A desk plotter's lifting carriage is two upright plates with two slide tubes between them. Design the plate, for either side if possible; twenty a year. The datum is midway between the tubes, at half their height.
- The tubes are 7.9 mm across, 56 mm long and upright, 10.5 mm in front of the datum and behind it. Their axes lie 3.7 mm from the plate's inner face. The pitch of the rods that they run on can be 0.5 mm out.
- Four 2 mm dowels must sit tight in the plate, midway between the tubes, at heights of ±18.15 and ±35.15 mm. They place brackets up to 27 mm wide on the outer face.
- A circuit board stands upright behind, its back 17.5 mm from the datum, from -18.5 to +25 mm. Pins stick 1.4 mm out of its back.
- There is room for 45 mm downward and 60 mm upward.
- The carriage weighs 1.2 N.

One set-up on the router has to give the tube seats and the dowel holes, because together they place everything on the carriage. The plate is 3 mm faced MDF, 80 x 29 mm, which leaves a ledge beside 27 mm brackets for glue.

The tubes stand 0.25 mm into the plate, so each gets a shallow seat. The front one is round and places the plate. The rear one has a flat floor, 0.6 mm each way, so its tube can follow its own rod before the glue sets. Two round seats would force the tubes to a fixed pitch and could bind the slide.

The dowel holes are 1.9 mm for a tight fit. On the rear edge two lugs, 3 mm high, hold the board off, so its pins stay 1.6 mm clear of the edge. Their inside corners have a 2 mm radius for the cutter. Holes and lugs are symmetrical about mid-height, so one plate serves both sides.

The part in CadQuery (millimetres):

```python
"""Carriage plate. Lies with its height along x, its rear edge toward +y and its inner face up.
The origin is on the outer face, 6.7 mm below the datum between the tubes."""

import cadquery as cq

rod_pitch = 21
sheet = 3  # faced MDF
blend = 2  # inside corners of the routed pieces
lead_in = 0.3  # chamfer at the mouths of holes
plate_height, plate_width, plate_gap = 80, 29, 7.4
tube_seat_d = 7.938  # shallow seats for the tubes; the front one is round, and places the plate
tube_float = 0.6  # the rear seat has a flat floor, so far each way, on which its tube finds the rods' pitch
lug_length, lug_height, lug_pitch = 6, 3, 34  # the board stands off on these
angle_wall = 2
dowels_from_heel = (4, 21)
dowel_seat = 1.9
lower_shelf_top = 63.5
horn_face = 13
horn_seat_depth = 0.5
flange_thickness = 0.8
washer_thickness = 0.5
plate_face = plate_gap / 2 + sheet
lower_ears = lower_shelf_top - angle_wall
lower_level = lower_ears + horn_face - horn_seat_depth
upper_level = lower_level + sheet + washer_thickness + flange_thickness
upper_ears = upper_level + sheet - horn_seat_depth + horn_face
upper_heel = upper_ears - angle_wall
carriage_middle = (lower_shelf_top + upper_heel) / 2
upper_dowels = [upper_heel + step for step in dowels_from_heel]
lower_dowels = [lower_shelf_top - step for step in dowels_from_heel]
plate_dowel_holes = [(z - carriage_middle, 0) for z in lower_dowels + upper_dowels]


def with_lead_in(d):
    """The sizes of a countersunk hole whose mouth is broken by the lead-in."""
    return {"diameter": d, "cskDiameter": d + 2 * lead_in, "cskAngle": 90}


lugs = (
    cq.Workplane(origin=(0, plate_width / 2, 0))
    .rarray(lug_pitch, 1, 2, 1)
    .rect(lug_length, 2 * lug_height)
    .extrude(sheet)
)
lug_feet = cq.selectors.BoxSelector(
    (-lug_pitch, plate_width / 2 - 1, 0), (lug_pitch, plate_width / 2 + 1, sheet)
)
tube_seats = (
    cq.Workplane("YZ")
    .moveTo(-rod_pitch / 2, plate_face)
    .circle(tube_seat_d / 2)
    .moveTo(rod_pitch / 2, plate_face)
    .slot2D(2 * tube_float + tube_seat_d, tube_seat_d)
    .extrude(plate_height / 2, both=True)
)

plate = (
    cq.Workplane()
    .rect(plate_height, plate_width)
    .extrude(sheet)
    .union(lugs)
    .edges("|Z")
    .edges(lug_feet)
    .fillet(blend)
    .cut(tube_seats)
    .faces(">Z")
    .workplane(origin=(0, 0, sheet))
    .pushPoints(plate_dowel_holes)
    .cskHole(**with_lead_in(dowel_seat))
)

result = plate
```
